Inside a small survey aircraft this cross-wall holds the front end of the tail boom's socket, a 24 mm tube running fore and aft 56 mm above the datum, which is the floor's underside on the centreline. It stands against the floor's rear edge between side walls 3 mm thick and 94 mm apart, whose slots, 14.2 mm high and 3.2 mm wide, are centred 20 and 58 mm up; a boom clamp with M3 threads 10 mm either side of centre and 41.5 mm up bears on its front face, a radio 30 x 44 mm and a regulator 24 x 48 mm are taped into the lower corners from 3 mm up, and a cable crosses 91 mm up. Full tail thrust presses the socket down with 280 N; the bay is not sealed against rain, and 500 are needed a year.

The wall takes 280 N from a tube and hands it to two side walls, all in its own plane, so a flat sheet is enough. I laser-cut it from 3 mm plywood, which suits the slots and glues well. Since rain can get in, the plywood must be of a weatherproof-glued grade, and once the wall is glued in, its bare faces and edges get a coat of varnish before the radio and the regulator are taped on. It is 94 x 90 mm, with two 14 mm tabs a side. If the tabs alone carry the load, each bears 70 N on 3 x 3 mm, or 7.8 MPa, and glue along the edges lowers that.

The bore is 24.2 mm, for a slip fit and glue. It bears 280 / (24 x 3), about 4 MPa. Two 3.4 mm holes take the clamp's screws and leave 3.8 mm of wood to the bore. Three windows with 6 mm corners take out weight. The upper two stay 9 mm from the bore, and the lower one lies between the radio and the regulator, so both keep a full face for their tape.

The part in build123d (millimetres):

```python
"""Middle bulkhead."""

from build123d import *

PLY, SLOT_PLAY = 3, 0.2
SIDES = (1, -1)  # port, starboard
FRAME_X = 47  # inner faces of the side plates
FLOOR_Z = 146
BULKHEAD_TABS = [(165, 205), (166, 204), (186, 212), (164, 196)]  # heights of the tabs' middles, a pair for each of the aircraft's four bulkheads; this one is number 1
TAB = 14
BULKHEAD_WINDOWS = [(29, 219, 22, 20), (0, 164, 26, 20)]  # x, z and size
BOOM_Z = 202
BOOM_SOCKET = (24, 90)
CLAMP_FEET = (10, -14.5)


def shape(plane, points, radius=0):
    """A polygon on a plane, with its corners rounded."""
    face = Face(Wire.make_polygon([plane.from_local_coords(p) for p in points]))
    return face.fillet_2d(radius, face.vertices()) if radius else face


def box_points(u0, u1, v0, v1):
    return [(u0, v0), (u1, v0), (u1, v1), (u0, v1)]


def bulkhead(number, outline, holes):
    """Drawn in x and z of the aircraft, whose zero height lies 146 (FLOOR_Z) below the floor's underside."""
    with BuildPart() as plate:
        with BuildSketch():
            add(shape(Plane.XY, outline))
            with Locations([(0, z) for z in BULKHEAD_TABS[number]]):
                Rectangle(2 * (FRAME_X + PLY), TAB)
            add(holes, mode=Mode.SUBTRACT)
        extrude(amount=PLY)
    return plate.part


def disc(x, y, d):
    return Face(Wire.make_circle(d / 2, Plane((x, y, 0))))


windows = [shape(Plane.XY, box_points(side * x - wide / 2, side * x + wide / 2, z - high / 2, z + high / 2), 6) for x, z, wide, high in BULKHEAD_WINDOWS for side in SIDES[:1 + bool(x)]]
screws = [disc(side * CLAMP_FEET[0], BOOM_Z + CLAMP_FEET[1], 3.4) for side in SIDES]

result = bulkhead(1, box_points(-FRAME_X, FRAME_X, FLOOR_Z, 236), [disc(0, BOOM_Z, BOOM_SOCKET[0] + SLOT_PLAY), *windows, *screws])
```
